Carry the tilt gearbox of a water cannon on the side of its cast waterway, and give the front cover one fixing point.

Datum: riser flange centre; x to the gearbox's side, −y forward, z up. The tilt axis runs along x at y −64, z 210; angles are elevations about it.

- Waterway: pad at x 42; M6 threads at y/z −12.1/125.7, −18.4/135.9, −24.7/146.1
- Gearbox: seat at x 47, pilot 49.8 mm reaching x 44; M6 at radius 31 at 70°, −130° and 150°, M5 at −30°
- A stop dog sweeps to radius 34 and x 40. It must hit the heads at 70° and −130° and pass freely over −30°
- Front cover: M5 screw along y at x 56, z 210, seat at y −111
- Load: 51 N m about the tilt axis; the gearbox's shaft is centred in the barrel
- Wet, salty; 1,200 a year

The seats at x 42 and x 47 lie 5 mm apart and parallel, so a flat 5 mm plate joins them. I laser it from 304 and make one bend.

The shaft is centred in the barrel, so the torque reaches the waterway's screws as a side force: 51 N m / 87 mm = 0.59 kN over three M6. The plate widens from 26 mm at the foot to 54 mm at the axis, as the bending moment grows; before the gearbox ring it sees under 20 MPa.

Round the axis is a disc of 38 mm radius with a 50 mm hole for the pilot. Three holes are plain. The one at −30° is countersunk, since the dog passes 2 mm from the plate; the cone leaves about 2 mm of metal under it.

A tab 18 mm high runs forward and bends outward at y −111. It is tapped M5 through its full 5 mm, one diameter of thread. I drill and tap it after bending: the hole starts 2 mm from the bend, which would pull a lasered one oval. The waterway holes are 7 mm, which lets the gearbox settle on its shaft before tightening.

The part in FreeCAD (millimetres):

```python
"""Tilt bracket."""

import math
import FreeCAD as App
import Part
from FreeCAD import Vector

TILT_Y, TILT_Z = -64, 210
RAISED = 100
LOWERED = -50
TUNNEL_H = 38
CASE_TOP = TUNNEL_H / 2
WHEEL_Z = 70
DECK_Z = WHEEL_Z + CASE_TOP
DECK_T = 8
KINK_Z = DECK_Z + DECK_T
KINK_R = 32
KINK = math.degrees(math.atan2(-TILT_Y - KINK_R, TILT_Z - KINK_Z) + math.asin(KINK_R / math.hypot(-TILT_Y - KINK_R, TILT_Z - KINK_Z)))  # the lean of the waterway's pipe, which points at the tilt axis
PAD_X = 42
PAD_BOLTS = (14, 26, 38)
BRACKET_T, BRACKET_R, BRACKET_HOLE = 5, 38, 7
NECK_PILOT_D = 50
NECK_SCREW_R = 31
DOG_AT = 55
STOP_ROOM = 25  # from the dog at the end of its range to the stop screw
WALL = 3
FRONT_SCREWS = [(-105, TILT_Z, -114), (56, TILT_Z, -114), (-95, 98, -55), (29, WHEEL_Z + 1, -55)]
X, Y, Z = Vector(1, 0, 0), Vector(0, 1, 0), Vector(0, 0, 1)


def tan(degrees):
    return math.tan(math.radians(degrees))


def rounded(corners, way):
    """A prism through corners (point, radius), extruded along way."""
    points = [point for point, radius in corners]
    prism = Part.Face(Part.makePolygon(points + points[:1])).extrude(way)
    for point, radius in corners:
        if radius:
            middle = point + way * 0.5
            prism = prism.makeFillet(radius, [e for e in prism.Edges if e.CenterOfMass.distanceToPoint(middle) < 0.01])
    return prism


KINK_WAY = Vector(0, -tan(KINK), 1).normalize()
BEND = Z * KINK_Z + (Z + KINK_WAY) * (KINK_R * tan(KINK / 2))
BEND_RISE = (Vector(0, TILT_Y, TILT_Z) - BEND).Length
STOPS_AT = [RAISED - DOG_AT + STOP_ROOM, LOWERED - DOG_AT - STOP_ROOM]  # elevations of the two stop screws
NECK_SCREWS_AT = [*STOPS_AT, sum(STOPS_AT) / 2 + 180, sum(STOPS_AT) / 2]  # the last lies under the dog and is countersunk
NECK_SCREW_SIZES = (6, 6, 6, 5)
NECK_SINK_D = 11.2


def elevated(radius, elevation):
    """y and z of a point about the tilt axis."""
    angle = math.radians(elevation)
    return TILT_Y - radius * math.cos(angle), TILT_Z + radius * math.sin(angle)


def along(up, across=0):
    """A point on the bracket's pad face, up the leaning pipe and across it."""
    return BEND + X * PAD_X + KINK_WAY * up + X.cross(KINK_WAY) * across


TAB_Y, TAB_HALF, TAB_END = FRONT_SCREWS[1][2] + WALL, 9, 67

t, back = BRACKET_T, TAB_Y + 2 * BRACKET_T
tilt = Vector(PAD_X, TILT_Y, TILT_Z)

# The flat of the bracket
foot = PAD_BOLTS[0] - 10
arm = rounded([(along(foot, 13), 6), (along(foot, -13), 6), (along(BEND_RISE, -27), 0), (along(BEND_RISE, 27), 0)], X * t)
disc = Part.makeCylinder(BRACKET_R, t, tilt, X)
disc.rotate(tilt, X, 90)  # turns the seam to the front, where it is cut off
disc = disc.cut(Part.makeBox(t, 10, 40, Vector(PAD_X, back - 10, TILT_Z - 20)))

# The tab running forward
low = TILT_Z - TAB_HALF
tab = rounded([
    (Vector(PAD_X, back + 0.5, low), 0),
    (Vector(PAD_X, TAB_Y, low), 2 * t),
    (Vector(TAB_END, TAB_Y, low), 0),
    (Vector(TAB_END, TAB_Y + t, low), 0),
    (Vector(PAD_X + t, TAB_Y + t, low), t),
    (Vector(PAD_X + t, back + 0.5, low), 0),
], Z * (2 * TAB_HALF))

bracket = disc.fuse(arm).fuse(tab).removeSplitter()

# Pilot, pad bolts, neck screws and the tab's screw
bracket = bracket.cut(Part.makeCylinder(NECK_PILOT_D / 2, t, tilt, X))
for up in PAD_BOLTS:
    bracket = bracket.cut(Part.makeCylinder(BRACKET_HOLE / 2, t, along(up), X))
for at, d in zip(NECK_SCREWS_AT, NECK_SCREW_SIZES):
    place, r = Vector(PAD_X, *elevated(NECK_SCREW_R, at)), round(1.1 * d, 1) / 2
    bracket = bracket.cut(Part.makeCylinder(r, t, place, X))
    if at == NECK_SCREWS_AT[-1]:
        bracket = bracket.cut(Part.makeCone(NECK_SINK_D / 2, r, NECK_SINK_D / 2 - r, place, X))
bracket = bracket.cut(Part.makeCylinder(5 / 2, t, Vector(FRONT_SCREWS[1][0], TAB_Y, TILT_Z), Y))

result = bracket.removeSplitter()
Part.show(result)
```
